Three sockets come up through the deck of a classroom robot, and the deck needs a neat, hard-wearing label plate around them. Pupils push plugs in all day and often miss.

Datum: centre of the USB socket, y toward the tail, mm. The deck's openings are:
- USB: 4.5 × 9.5, corners R2, at (0, 0).
- Serial: 6.8 × 13, corners R0.5, at (−1.3, −14).
- 12 V outlet: 6.8 × 8.2, corners R0.5, at (−1.3, −26).

The second size is along y. The deck's wall is 2.5 thick and may be sunk by up to 1 to bring the plate level. A fixed cradle stands at x −16.5, the deck's edge is at x 14, and a joint in the deck runs across at y 6.8. Quantity: 1,500 a year.

A thin plate glued into a shallow recess protects the deck and needs no screws between the sockets. Polycarbonate withstands stray plugs better than brittle acrylic, and it comes with adhesive on the back. At 0.5 mm it sinks level and leaves 2 mm of deck beneath.

The outline is 16 × 38 mm with R1.5 corners. It ends 0.5 mm short of the joint in the deck and leaves a plain strip about 8 mm wide beside the two larger sockets.

The three openings repeat the deck's, so no plug meets a step. That leaves narrow webs: 1.4 mm between the serial socket and the 12 V outlet, and 1.3 mm along one edge. A steel-rule die would tend to distort these and is hard to bend to R0.5. A laser cuts them without force, and at this volume the slower cutting is acceptable. It also browns polycarbonate's edges and leaves soot, so the sheet is cut under a masking film with an air jet; a faint brown line may remain round the outline and the openings.

The part in FreeCAD (millimetres):

```python
"""Port panel. The origin is the middle of its underside, which puts the centre of the USB socket at (-2, 12.7).

PORT_PANEL_AT and PORTS are measured from the robot's middle; J1 is the USB socket, J2 the serial socket and J3 the 12 V outlet.
"""

import FreeCAD as App
import Part
from FreeCAD import Vector

FILM_T = 0.5
PORT_PANEL_AT, PORT_PANEL = (79, 102.3), (16, 38, 1.5)
PORTS = {"J1": (77, 115, 4.5, 9.5, 2), "J2": (75.7, 101, 6.8, 13, 0.5), "J3": (75.7, 89, 6.8, 8.2, 0.5)}  # x, y, width, length, corner


def pads(size, z0, z1, place=(0, 0)):
    """Pads or pockets of size (width, length, corner radius) from z0 up to z1."""
    width, length, corner = size
    x, y = place
    box = Part.makeBox(width, length, z1 - z0, Vector(x - width / 2, y - length / 2, z0))
    uprights = [e for e in box.Edges if abs(e.CenterOfMass.z - (z0 + z1) / 2) < 1e-6]
    return box.makeFillet(corner, uprights)


def make_port_panel():
    panel = pads(PORT_PANEL, 0, FILM_T)
    for x, y, *size in PORTS.values():
        panel = panel.cut(pads(size, 0, FILM_T, (x - PORT_PANEL_AT[0], y - PORT_PANEL_AT[1])))
    return panel


result = make_port_panel()
Part.show(result)
```
